- One at each end of a permanent-magnet rotor. It stops the magnets sliding along the shaft, and offers places to add balancing mass.
- Shaft seat: 32.04 mm diameter, ground steel. At the front, a grinding relief 2 mm wide and 0.3 mm deep lies beside the shaft's collar, under the ring.
- Rotor core: 65 mm diameter. The arc magnets on it are 5 mm thick in the middle and 2 mm at their edges.
- Must not carry magnetic flux from pole to pole.
- Axial room: 4 mm at the front, between the core and a shaft collar, and 5 mm at the rear. The coil formers around it begin at radius 38.9 mm.
- Runs at 2,000 rpm, at most 3,000 rpm, and heats by about 100 K. It must not come loose.
- 10,000 a year.

A steel ring would bridge the poles, so the metal must be non-magnetic. Brass is, and it expands less than aluminium, which helps it stay tight on a steel shaft.

It is turned from hollow bar and fine-bored to 31.97 mm. That gives 0.07 mm of interference; heating by 100 K takes about 0.025 mm of it. The ring is heated and shrunk on, so it needs no screw or groove. At the front the shaft's relief leaves only 1.5 mm of the bore to grip, against 3 mm at the rear. Even hot, at about 60 N/mm² and a friction of 0.1, that holds some 900 N, and the ring weighs only 0.1 kg.

The outside is 69 mm. Its edge is broken by 0.5 mm, so its face bears on the magnets' first 1.5 mm, out of 2 mm at their edges. It stays well inside the coil formers. At 4 mm thick it fits the axial room.

Twelve holes of 4 mm on a 58 mm circle take balancing putty. The core closes their inner ends, so each is a pocket, and mass can be added every 30° without cutting the rotor.

The model, in CadQuery:

```python
"""Balance ring."""

import cadquery as cq

LEAD_IN = 0.5
CORE_BORE = 32
CORE_GRIP = 0.04
BALANCE_OD, BALANCE_T, BALANCE_GRIP = 69, 4, 0.07  # the magnets' end stops; brass loses 0.025 of its grip when hot
BALANCE_BORE = CORE_BORE + CORE_GRIP - BALANCE_GRIP
BALANCE_HOLES, BALANCE_HOLE_D, BALANCE_HOLE_R = 12, 4, 29


def ring_line(bore, outside, length, edge=LEAD_IN):
    """A ring on z = 0 with its four edges broken."""
    a, b = bore / 2, outside / 2
    return [(a, edge), (a + edge, 0), (b - edge, 0), (b, edge), (b, length - edge), (b - edge, length), (a + edge, length), (a, length - edge)]


ring = (
    cq.Workplane("XZ")
    .polyline(ring_line(BALANCE_BORE, BALANCE_OD, BALANCE_T))
    .close()
    .revolve(360, (0, 0, 0), (0, 1, 0))
)

# they take the balancing putty
holes = (
    cq.Workplane("XY")
    .polarArray(BALANCE_HOLE_R, 0, 360, BALANCE_HOLES)
    .circle(BALANCE_HOLE_D / 2)
    .extrude(BALANCE_T)
)

result = ring.cut(holes)
```
